Between a linear axis's end block and its coupling housing goes one part that retains the screw's bearings and centres the housing on them.

Datum: the screw's axis and the block's face.
- Block: 22 H7 bore. The bearing's outer ring, with a shim of 16 mm inner diameter, ends 3 mm inside the face. The shim's thickness is picked at assembly, so that this part nips the bearings' outer rings by 0.01 to 0.02 mm and still seats flat on the block.
- Housing: 22 H7 bore, 4 mm deep, its face 4 mm from the block's. Its outline runs from x = -26.5 to 24.5 and 22.2 mm up and down, with bevelled corners.
- Four M3 screws pass through at (-21, ±8.5) and (12.5, ±7.5), each tightened to 1.1 N m.
- A lock nut 17 mm across its corners turns with the screw, from 6 mm in front of the block's face.

The screw pushes and pulls with 790 N. The motor's alignment depends on this part. We make 400 a year.

Both neighbours offer a 22 mm bore, so the plate gets a spigot on each face, 3 mm long. Their size is 22 with 0 / -0.026, and each must lie within 0.02 mm of true position. They enter an H7 bore without force and still centre the motor.

It is milled from 6061-T6 plate, one spigot in each set-up, and anodised. At 400 a year that needs no tooling.

The inner spigot presses the shim and outer ring home. Four screws at 1.1 N m pull about 4 × 1.83 = 7.3 kN, well above the 790 N of thrust. The plate is 4 mm thick between the spigots, as the gap demands.

The 18 mm hole goes right through. It clears the turning lock nut by 0.5 mm and leaves a spigot wall of 2 mm. The outline follows the housing, so the joint is flush outside.

CAD program (FreeCAD, mm):

```python
"""Bearing plate. One spigot presses the outer rings home through a shim, the other centres the housing.

y = 0 is the block's face, and the motor lies toward -y. x counts from the middle of the linear axis's
45 mm profile, so the screw's axis lies at x = 4.
"""

import FreeCAD as App
import Part
from FreeCAD import Vector

CLEARANCE = {3: 3.4, 4: 4.5}
LEAD_IN = 0.3  # chamfer of the plate's outline on the housing's side
EDGE = 0.5  # chamfer of the spigots' ends
SIZE = 45
HALF = SIZE / 2
AXIS_X = 4  # the screw's axis, from the middle of the profile
CENTRING_PLAY = 0.2  # the end block can shift this much each way while it is centred
BLOCK_SLOPE_X = 22
BLOCK_TOP = HALF - CENTRING_PLAY - 0.1  # once centred, block and housing still stand clear of the profile's mounting face, its underside at z = -HALF
BEARING_D = 22
PLATE_T, PLATE_HOLE_D, PLATE_SPIGOT = 4, 18, 3
SPIGOT_PLAY = 0.01
HOUSING_OUT = 28.5
HOUSING_BEVEL = 3
HOUSING_SLOPE_Z = 19
HOUSING_SCREWS = [(x, k * z) for x, z in ((-17, 8.5), (16.5, 7.5)) for k in (-1, 1)]

FRONT = Vector(0, -1, 0)
BACK = Vector(0, 1, 0)


def spigot(d, length, base, way):
    """A spigot that stands on base and points toward way."""
    body = Part.makeCylinder(d / 2, length - EDGE, base, way)
    end = Part.makeCone(d / 2, d / 2 - EDGE, EDGE, base + way * (length - EDGE), way)
    return body.fuse(end)


def above_and_below(half):
    """An outline that is symmetric about z = 0, from its upper half."""
    return [*half, *((x, -z) for x, z in reversed(half))]


HOUSING_OUTLINE = above_and_below([(HOUSING_OUT, HOUSING_SLOPE_Z), (BLOCK_SLOPE_X, BLOCK_TOP), (HOUSING_BEVEL - HALF, BLOCK_TOP), (-HALF, BLOCK_TOP - HOUSING_BEVEL)])

points = [Vector(x, 0, z) for x, z in HOUSING_OUTLINE]
plate = Part.Face(Part.makePolygon(points + points[:1])).extrude(FRONT * PLATE_T)
plate = plate.makeChamfer(LEAD_IN, [e for e in plate.Edges if abs(e.CenterOfMass.y + PLATE_T) < 1e-4])

plate = plate.multiFuse([
    spigot(BEARING_D - SPIGOT_PLAY, PLATE_SPIGOT, Vector(AXIS_X, 0, 0), BACK),
    spigot(BEARING_D - SPIGOT_PLAY, PLATE_SPIGOT, Vector(AXIS_X, -PLATE_T, 0), FRONT),
]).removeSplitter()

plate = plate.cut(Part.makeCylinder(PLATE_HOLE_D / 2, PLATE_T + 2 * PLATE_SPIGOT, Vector(AXIS_X, PLATE_SPIGOT, 0), FRONT))
for x, z in HOUSING_SCREWS:
    plate = plate.cut(Part.makeCylinder(CLEARANCE[3] / 2, PLATE_T, Vector(x, 0, z), FRONT))

result = plate.removeSplitter()
Part.show(result)
```
